The main pivot of a hand lever and its crank; it goes in last and stays for good.

- Datum: middle of the stack, along the pin.
- From the middle outwards on each side: a crank cheek from 4.25 to 6.75 mm, a fixed bracket cheek from 11 to 14, a lever yoke leg from 14.3 to 18.3. All holes are 8.2 mm.
- The yoke swings 164° with the crank; the bracket stands still.
- The pin must also stop the yoke's legs from spreading.
- Load: about 2 kN from the crank into the bracket when dry contacts are forced closed.
- The yoke drives the crank through a screw 26 mm from the pivot. The 2 kN then pulls on the crank with an arm of about 20 mm, so the screw pushes with about 1,540 N, at some 55° to that pull. The pin takes this push from the crank back to the yoke's legs.
- Greased, indoors, 6,000 a year.

The pin has to hold the stack together as well as carry it, so it gets a head at both ends: one made with the pin, the other riveted over after it is pushed through. Each is 10.5 mm across and 1.2 mm high. They stand 36.6 mm apart, just the width over the yoke, so the legs can't spread. The pin turns with the yoke and runs in the bracket.

The 8 mm shank is plain over its whole length, because every hole is the same. Its bending comes from two forces at each crank cheek. One goes to the bracket cheek, 7 mm away from middle to middle: 1,000 N × 7 mm = 7.0 N·m. The other, from the screw, goes back to the yoke's leg, 10.8 mm away: 770 N × 10.8 mm = 8.3 N·m. At 55° to each other they make 13.6 N·m, and 13,600 N·mm / 50 mm³ = about 270 MPa. Drawn C10C yields at about 300 MPa, so the pin holds, but with little to spare: the wire must be bought drawn, and the pin not annealed afterwards.

I choose cold-heading steel C10C, which forms the first head cheaply and lets the tail be riveted cold. The punch leaves a shallow pit in that end. Zinc plating is done before fitting.

The part in FreeCAD (millimetres):

```python
"""Pivot pin."""

import FreeCAD as App
import Part
from FreeCAD import Vector

DRIVE_W = 28
PIVOT_D = 8
PIN_HEAD = 2.5
PIN_HEAD_H = 1.2
PIN_PIT = 5
YOKE_T = 4
YOKE_GAP = DRIVE_W + 0.6
YOKE_SPAN = YOKE_GAP + 2 * YOKE_T

pin = Part.makeCylinder(PIVOT_D / 2, YOKE_SPAN, Vector(0, 0, -YOKE_SPAN / 2))
head = Part.makeCylinder((PIVOT_D + PIN_HEAD) / 2, PIN_HEAD_H, Vector(0, 0, YOKE_SPAN / 2))
pin = pin.multiFuse([head, head.mirror(Vector(0, 0, 0), Vector(0, 0, 1))]).removeSplitter()

# the riveting punch leaves a pit
pit = Part.makeCone(PIN_PIT / 2 - PIN_HEAD_H, PIN_PIT / 2, PIN_HEAD_H, Vector(0, 0, YOKE_SPAN / 2))
pin = pin.cut(pit)

result = pin
Part.show(result)
```
